- 200 a year: four in each rack carrier, where they guide a lifting carriage and stop it at both ends.
- Heights run up from the lift bed's top face, in mm.
- Bed: aluminium, 20 thick, with a 20 mm hole for the post.
- Bush: bronze, 25.0 bore, bearing over 53 mm. Its lower end travels from 115 to 175 and must meet a hard stop 2 mm beyond each end.
- A counterbore of 31 above the bush's bearing length leaves room for a stop of up to 30 across on the post's top.
- Side load: 530 N at the bush, when two of the four posts take the turntable's torque. Stops: up to 4.2 kN.
- Greased, in factory dust, many lifts an hour.
- The carriage is lowered over the post from above.

A slender stepped shaft that a bronze bush slides on: C45, turned, with the running length ground and hard-chromed against wear.

The running part is 24.92 mm, which gives the bush 0.08 of play. It starts at a 32 mm shoulder, 113 above the bed, and this is the lower stop. Its edge bears 4.2 kN at about 19 MPa. The post ends at 230, where a screwed-on washer meets the bush's upper end 2 mm past full lift.

A 19.96 mm spigot sits in the bed. It is 0.5 mm shorter than the bed is thick, so a washer below draws the 32 mm foot down hard. Both ends are tapped M8, 16 deep.

With the carriage up, the side load acts 201 mm above the bed: 530 N × 201 mm = 107 Nm. If the spigot alone carried this, it would see about 140 MPa beside its tapped hole.

The model, in OpenSCAD:

```openscad
// Guide post.

$fn = 96;
eps = 0.01;

THREAD = 8;
PITCH = 1.25;
LEAD_IN = 0.5;
GROUND_GAP = 22;
BASE_T = 8;
BASE_TOP = GROUND_GAP + BASE_T;
JOURNAL_D = 20;
STROKE = 60;
OVERRUN = 2;
BED_T = 20;
BED_TOP = BASE_TOP + BED_T;
GUIDE_D = 25;
GUIDE_PLAY = 0.08;
GUIDE_FOOT_D = 32;
GUIDE_TOP = 280;
BUSH_L = 53;
BUSH_LOW = GUIDE_TOP - STROKE - OVERRUN - BUSH_L;

// A hole into a face whose z points out of the metal.
module drill(d, depth) {
    translate([0, 0, -depth])
        cylinder(d = d, h = depth + eps);
}

// Blind thread, drilled three pitches deeper.
module tap(m, depth) {
    drill(m, depth);
    drill(round((m - PITCH) * 10) / 10, depth + 3 * PITCH);
}

function unit(v) = v / norm(v);

// The (radius, z) points of a closed (diameter, z) profile, outside going up,
// with every outer corner chamfered.
function eased(profile) =
    let (n = len(profile), points = [for (p = profile) [p[0] / 2, p[1]]])
    [for (i = [0 : n - 1])
        let (
            b = points[i],
            u = unit(b - points[(i + n - 1) % n]),
            v = unit(points[(i + 1) % n] - b)
        )
        each (cross(u, v) > 0.9 && b[0] > 0
            ? [b - u * LEAD_IN, b + v * LEAD_IN]
            : [b])
    ];

END_THREAD = 16;
POST_LOW = 0.5 - BED_T;
POST_STEP = BUSH_LOW - OVERRUN - BED_TOP;
POST_TOP = GUIDE_TOP - BED_TOP;
POST_PROFILE = eased([
    [0, POST_LOW],
    [JOURNAL_D - 0.04, POST_LOW],
    [JOURNAL_D - 0.04, 0],
    [GUIDE_FOOT_D, 0],
    [GUIDE_FOOT_D, POST_STEP],
    [GUIDE_D - GUIDE_PLAY, POST_STEP],
    [GUIDE_D - GUIDE_PLAY, POST_TOP],
    [0, POST_TOP]
]);

difference() {
    rotate_extrude()
        polygon(POST_PROFILE);
    translate([0, 0, POST_LOW])
        rotate([180, 0, 0])
            tap(THREAD, END_THREAD);
    translate([0, 0, POST_TOP])
        tap(THREAD, END_THREAD);
}
```
